- Spaces the inner rings of two angular contact bearings on a gear pinion's shaft in a robot wrist. Another sleeve does the same for the outer rings.
- Shaft: 12 mm across, up to about 3,250 rpm.
- Bearings: 12 × 32 × 10 mm, mounted back to back, with 14 mm between their near faces. The inner rings' faces reach out to about 19 mm across.
- The outer sleeve has a 26 mm bore and stands still.
- A nut clamps the stack. Allow 10 kN. The pinion adds 970 N of thrust at rated torque, and twice that at the peak.
- The difference in length between both sleeves sets the bearings' preload.
- Runs in oil.
- 6,000 a year, two in each robot.

Length is what matters here. If this sleeve is longer or shorter than the outer one, the preload changes by that difference. So both are turned slightly long and ground to 14 mm together, as a pair. Any error is then common to both and drops out. Sleeves of equal length leave the preload that the bearings are ground for, so these must be of a kind made for mounting in pairs.

The outside is 17 mm, which stays within the inner ring's face and leaves 4.5 mm all round to the standing sleeve. The 12.1 mm bore slides over the shaft without locating on it, as the bearings do that.

The ring between has an area of π/4 × (17² − 12.1²) = 112 mm². A clamp of 10 kN gives 89 MPa, and 107 MPa with the peak thrust of 1.94 kN added in full. The end faces carry on less: their edges are broken by 0.2 mm, and the bearing ring's bore is rounded by about 0.6 mm. That leaves π/4 × (16.6² − 13.2²) = 80 mm², and about 150 MPa. C45 bears this without hardening. Oil protects the bare steel.

CAD program (build123d, mm):

```python
"""Inner sleeve."""

import math
from dataclasses import dataclass, replace
from functools import cache
from build123d import *

LEAD_IN = 0.4
PITCH = {3: 0.5, 4: 0.7, 5: 0.8, 6: 1, 8: 1.25, 10: 1.5, 12: 1.75, 16: 2, 35: 1.5}
OVER = Rot(180, 0, 0)


def sin(degrees):
    return math.sin(math.radians(degrees))


def tan(degrees):
    return math.tan(math.radians(degrees))


def down(z, x=0, y=0):
    """Looks along -Z; its points are (x, -y)."""
    return Pos(x, y, z) * OVER


def point(at, x=0, y=0, z=0):
    return [round(v, 4) for v in (at * Pos(x, y, z)).position]


def outline(corners):
    """A face in XY with its corners rounded."""
    if sum(a[0] * b[1] - a[1] * b[0] for a, b in zip(corners, [*corners[1:], corners[0]])) < 0:
        corners = corners[::-1]
    spots, turns, edges = [Vector(*c[:2]) for c in corners], [], []
    for k, (corner, p) in enumerate(zip(corners, spots)):
        r = corner[2] if len(corner) > 2 else 0
        a, b = (spots[k - 1] - p).normalized(), (spots[(k + 1) % len(spots)] - p).normalized()
        half = a.get_angle(b) / 2
        turns.append((p + a * (r / tan(half)), p + (a + b).normalized() * (r / sin(half) - r), p + b * (r / tan(half))) if r else (p,))
    for turn, following in zip(turns, [*turns[1:], turns[0]]):
        if len(turn) > 1:
            edges.append(Edge.make_three_point_arc(*turn))
        if (turn[-1] - following[0]).length > 1e-6:
            edges.append(Edge.make_line(turn[-1], following[0]))
    if all(edge.geom_type == GeomType.CIRCLE for edge in edges):
        edges = [Edge.make_circle(edges[0].radius, Plane(edges[0].arc_center))]
    return Face(Wire(edges))


def spin(profile, at=Location(), mode=Mode.ADD):
    """Revolves a profile of (radius, z) about Z of a work plane."""
    revolve(at * (Plane.XZ * outline(profile)), Axis(at.position, Plane(at).z_dir), mode=mode)


def stepped(start, outside, inside=(), lead_in=LEAD_IN):
    """The profile of a turned piece from z = start: outside and inside are steps (diameter, up to z). Edges get a lead-in, grooves stay sharp."""
    def side(steps):
        return [(d / 2, z) for (d, end), begin in zip(steps, [start, *(z for _, z in steps)]) for z in (begin, end)]

    corners = side(outside) + side(inside or [(0, outside[-1][1])])[::-1]
    grooves = [z for a, b, c in zip(outside, outside[1:], outside[2:]) if a[0] > b[0] < c[0] for z in (a[1], b[1])]
    profile = []
    for k, corner in enumerate(corners):
        p = Vector(*corner)
        a, b = Vector(*corners[k - 1]) - p, Vector(*corners[(k + 1) % len(corners)]) - p
        if lead_in and p.X and p.Y not in grooves and b.cross(a).Z > 0 and min(a.length, b.length) > 2.2 * lead_in:
            profile += [tuple(p + way.normalized() * lead_in)[:2] for way in (a, b)]
        else:
            profile.append(corner)
    return profile


@dataclass(frozen=True, eq=False)
class Feature:
    at: Location

    def on(self, frame):
        return replace(self, at=frame * self.at)


@dataclass(frozen=True, eq=False)
class Holes(Feature):
    """Drilled holes; tapped to a depth of thread, counterbored to a depth of sink, or reamed. The metal may begin over above the plane."""
    points: list
    d: float
    depth: float
    thread: float = 0
    sink: float = 0
    head: float = 0
    reamed: bool = False
    over: float = 0
    angle: int = 140

    @property
    def tip(self):
        return self.drill / 2 * tan(90 - self.angle / 2)

    @property
    def drill(self):
        return self.d - PITCH[self.d] if self.thread else self.d

    def solids(self):
        steps = [(self.head, self.sink)] * bool(self.sink) + [(self.d, self.thread)] * bool(self.thread) + [(self.drill, self.depth)]
        profile = stepped(-self.over, steps, lead_in=0)
        profile[-2] = (0, self.depth + self.tip)
        hole = Solid.revolve(Plane.XZ * outline(profile), 360, Axis.Z)
        return [self.at * down(0, x, y) * hole for x, y in self.points]

    def threads(self):
        return [{"male": False, "d": self.d, "pitch": PITCH[self.d], "from": point(self.at, x, y), "to": point(self.at, x, y, -self.thread)} for x, y in self.points]


def machine(*features):
    for feature in features:
        if not isinstance(feature, Holes):
            add(feature.solids(), mode=Mode.SUBTRACT)
    if holes := [solid for feature in features if isinstance(feature, Holes) for solid in feature.solids()]:
        add(holes, mode=Mode.SUBTRACT)


PINION_BEARING = (12, 32, 10)
PINION_BEARINGS = (58, 82)
INNER_SLEEVE_PROFILE, OUTER_SLEEVE_PROFILE = (stepped(PINION_BEARINGS[0] + PINION_BEARING[2], [(d, PINION_BEARINGS[1])], [(bore, PINION_BEARINGS[1])], 0.2) for d, bore in ((17, 12.1), (31.9, 26)))


def turned(profile, *features):
    with BuildPart() as part:
        spin(profile)
        machine(*features)
    return part.part


@cache
def make_inner_sleeve():
    return turned(INNER_SLEEVE_PROFILE)


result = make_inner_sleeve()
```
